This sliding tube is the valve of a bottling nozzle. A spring holds it down; the bottle's neck lifts it.

- Datum: its lower end, z = 0, shut.
- Inside hangs a fixed tip with two O-rings of 1.5 mm cord: 7 mm bore at z = 8.25 for liquid, 9 mm bore at 0.75 for air. Both must shut together, squeezed 0.25 mm.
- It slides on an 11.94 mm stem that ends at z = 57, on a bush 14 mm outside and 20 long with its top at z = 86, and one 12 x 1 O-ring below that.
- The spring, 16.4 mm inside, pushes at z = 62 with up to 35 N.
- A cup of 15.2 mm bore pushes up at z = 60.5 with up to 67 N.
- A rubber cone, 20 mm long, sits from z = 20 to 40.
- It enters 18 mm necks. Wine, oil, spirits; 1200 a year.

Two seats must close at once, so their spacing matters most. Both are 45° cones, cut in one pass from the lower end, 7.5 mm apart like the rings. I turn the sleeve from 316 bar on a centre.

The body is 15 mm across, which leaves 1.5 mm all round in an 18 mm neck. A 20 mm flange, 1.5 mm thick, takes the spring on top and the cup below. Above it the head is 15.6 mm and guides the spring.

Only bush and O-ring touch the stem; the bore below is 12.3 mm. The O-ring's groove is 13.65 mm, which squeezes the cord about 14%. An 8.5 mm throat leads to the liquid seat, and a 10.6 mm skirt to the air seat.

The cone lies in a groove of 14 mm. The wall there is only 0.85 mm, and round the bush 0.8 mm, the price of a slim nozzle, so both need care in turning.

The model, in FreeCAD:

```python
"""Sleeve. Its lower end, z = 0 in the brief, lies at z = -158 here."""

import math
import FreeCAD as App
import Part
from FreeCAD import Vector

SLEEVE_D, SLEEVE_END, SLEEVE_HEAD_D, SLEEVE_TOP, SLEEVE_FLANGE_D, SPRING_SEAT = 15, -158, 15.6, -72, 20, -96
SLEEVE_BORE, SLEEVE_STEP, THROAT_D, SKIRT_BORE, CONE_GROOVE_D = 12.3, -146.5, 8.5, 10.6, 14
SLEEVE_BUSH_D = 14
SLEEVE_BUSH_L = 20
SEAL_GLAND_D = 13.65
SEAL_GLAND_L = 1.4
SEAT_CORD = 1.5
SEAT_SQUEEZE = 0.25
LIQUID_SEAT_BORE, LIQUID_SEAT_Z, AIR_SEAT_BORE, AIR_SEAT_Z = 7, -149.75, 9, SLEEVE_END + SEAT_CORD / 2  # the two O-rings on the tip
CUP_FLOOR = -97.5
CUP_END = -116
CONE_WASHER_T = 2
CONE_END = -138
CONE_TOP = CUP_END - CONE_WASHER_T
LEAD = 0.3  # lead-in of bores and shaft ends


def sin(angle):
    return math.sin(math.radians(angle))


def tan(angle):
    return math.tan(math.radians(angle))


def half_section(*corners):
    """Half of a round piece's section: corners (diameter, z)."""
    points = [Vector(d / 2, 0, z) for d, z in corners]
    return Part.Face(Part.makePolygon(points + points[:1]))


def groove(root_d, z, width):
    """The section of a groove round a shaft, from z upward."""
    return half_section((root_d, z), (root_d + 8, z), (root_d + 8, z + width), (root_d, z + width))


SEATS = [(LIQUID_SEAT_BORE, LIQUID_SEAT_Z), (AIR_SEAT_BORE, AIR_SEAT_Z)]


def seat(bore, z, *diameters):
    """Corners of the cone of 45 degrees that squeezes an O-ring of the tip."""
    apex = z + (bore + SEAT_CORD) / 2 + round((SEAT_CORD / 2 - SEAT_SQUEEZE) / sin(45), 1)
    return [(d, apex - d / 2) for d in diameters]


SEAL_GLAND_TOP = SLEEVE_TOP - SLEEVE_BUSH_L
SEAL_GLAND_END = SEAL_GLAND_TOP - SEAL_GLAND_L

(skirt_end,), throat_top = seat(*SEATS[1], SKIRT_BORE), SLEEVE_STEP - (SLEEVE_BORE - THROAT_D) / 2 / tan(70)
mouth = SKIRT_BORE + 2 * (skirt_end[1] - SLEEVE_END)
section = half_section((SLEEVE_D, SLEEVE_END), (SLEEVE_D, CUP_FLOOR), (SLEEVE_FLANGE_D, CUP_FLOOR), (SLEEVE_FLANGE_D, SPRING_SEAT), (SLEEVE_HEAD_D, SPRING_SEAT),
                       (SLEEVE_HEAD_D, SLEEVE_TOP), (SLEEVE_BUSH_D + 2 * LEAD, SLEEVE_TOP), (SLEEVE_BUSH_D, SLEEVE_TOP - LEAD), (SLEEVE_BUSH_D, SEAL_GLAND_TOP),
                       (SEAL_GLAND_D, SEAL_GLAND_TOP), (SEAL_GLAND_D, SEAL_GLAND_END), (SLEEVE_BORE, SEAL_GLAND_END), (SLEEVE_BORE, SLEEVE_STEP),
                       (THROAT_D, throat_top), *seat(*SEATS[0], THROAT_D, SKIRT_BORE), skirt_end, (mouth, SLEEVE_END))
sleeve = section.revolve(Vector(0, 0, 0), Vector(0, 0, 1), 360)
sleeve = sleeve.cut(groove(CONE_GROOVE_D, CONE_END, CONE_TOP - CONE_END).revolve(Vector(0, 0, 0), Vector(0, 0, 1), 360))

result = sleeve
Part.show(result)
```
